Behind the elbow of a robot arm, a round barrel ends in an opening through which fitters reach the cables. Please design its closure.

The barrel's end face is flat and Ø108, with a Ø83 opening. Four M3 threads, 6.5 mm deep, lie on a Ø95 circle about the barrel's axis, 90° apart. A foam gasket, 1.5 mm as cut, goes between and seals when pressed to 1 mm. Nothing inside reaches the face.

The closure carries no load from the arm, but the elbow swings at up to 180°/s near people, so it should not present a sharp edge. Coolant spray must stay out (IP65). The part is removed now and then and has to survive repeated tightening. 300 a year.

With no load to carry, this is a light shell whose tasks are to seal and to be harmless when it touches someone. It is injection moulded in PC-ABS, which is tough and needs no paint.

The cap is a shallow dish, Ø107.6, so it stays just inside the barrel's edge. It is 10 mm high, with an even 3.2 mm wall. An 8 mm radius takes the edge off the rim, and 2° of draft lets the sides leave the mould.

Four M3 screws are sunk in Ø6.5 counterbores, each in a boss with a 2 mm wall. The counterbores break out through the rounded rim, where a plain cut would leave sharp outer lips of about 50°, so their four rims have a 0.5 mm radius. A Ø6 stop under each boss passes through the gasket and lands on the casting. It holds the gap at 1 mm, so repeated tightening neither crushes the foam nor bows the cap. The stop is plastic too, so the screws are tightened to 0.3 N·m only: that gives about 500 N each, or 26 MPa on the stop's 19 mm². The 1 N·m usual for M3 would give 87 MPa, and PC-ABS yields at about 50 MPa.

CAD program (CadQuery, mm):

```python
"""Rear cap, drawn in place on the elbow: the barrel's end face is at x = -58 and looks toward -x, and the barrel's axis runs along x at y = 0, z = 110."""

import math
import cadquery as cq

ELBOW_UP = 110
GASKET = 1
STOP = 6  # across the stop round each cover screw, which holds the pressed gasket at 1 mm
DRAFT = 1.2
COVER_WALL, COVER_DRAFT, COVER_BOSS_WALL, COVER_SCREW_SEAT = 3.2, 2, 2, 4.5  # moulded covers
ROLL_R = 52.5
ELBOW_REAR = -58
REAR_CAP_H = 10
REAR_RIM_R = 0.5  # on the rims of the cap's counterbores
CLEAR = 3.4
COUNTERBORE = 6.5


def polar(r, angle):
    return r * math.cos(math.radians(angle)), r * math.sin(math.radians(angle))


def circle(r, count):
    """Points of a bolt circle, astride the x axis."""
    return [polar(r, 180 / count + k * 360 / count) for k in range(count)]


REAR_FACE = cq.Plane(origin=(ELBOW_REAR, 0, ELBOW_UP), xDir=(0, -1, 0), normal=(-1, 0, 0))
SLOPE = math.tan(math.radians(DRAFT))
REAR_HOLES = circle(ROLL_R - 5, 4)


def at_holes(solid):
    """A copy of the solid at each screw."""
    return cq.Workplane("XY").pushPoints(REAR_HOLES).eachpoint(lambda place: solid.moved(place))


def moulding(outside, room):
    """A cover of even wall, with a boss round each sunk screw."""
    hole, head, seat, top = CLEAR / 2, COUNTERBORE / 2, COVER_SCREW_SEAT, 40
    pin = (
        cq.Workplane("XZ")
        .polyline([
            (0, -1), (hole, -1), (hole, GASKET), (hole + seat * SLOPE, seat),
            (head, seat), (head + (top - seat) * SLOPE, top), (0, top),
        ])
        .close()
        .revolve(360, (0, 0), (0, 1))
    )
    boss_r = head + COVER_BOSS_WALL
    boss = cq.Solid.makeCone(boss_r, boss_r + top * SLOPE, top + 2, cq.Vector(0, 0, -2))
    # One stands under the cover round each screw, and reaches through the gasket to the link.
    stops = cq.Workplane("XY").pushPoints(REAR_HOLES).circle(STOP / 2).extrude(GASKET + 0.5)
    return outside.cut(room.cut(at_holes(boss))).union(stops).cut(at_holes(pin.val()))


def dish(r, height, wall=0):
    """A shallow cover with a round edge, or with wall the room in it."""
    return (
        cq.Workplane("XY", origin=(0, 0, 0 if wall else GASKET))
        .circle(r - wall)
        .extrude(height + (GASKET - wall if wall else 0), taper=COVER_DRAFT)
        .faces(">Z").edges()
        .fillet(height - 2 - wall)
    )


def make_rear_cap():
    """The counterbores break out through the round edge, so their rims are rounded too."""
    def at_rim(edge):
        p = edge.positionAt(0.5)
        return p.z > REAR_CAP_H - 2 and any(math.dist((p.x, p.y), q) < COUNTERBORE / 2 + 0.5 for q in REAR_HOLES)

    outside, room = (dish(ROLL_R + 1.3, REAR_CAP_H, wall) for wall in (0, COVER_WALL))
    cap = moulding(outside, room).edges().filter(at_rim).fillet(REAR_RIM_R)
    return cq.Workplane(obj=cap.solids().val().moved(REAR_FACE.location))


result = make_rear_cap()
```
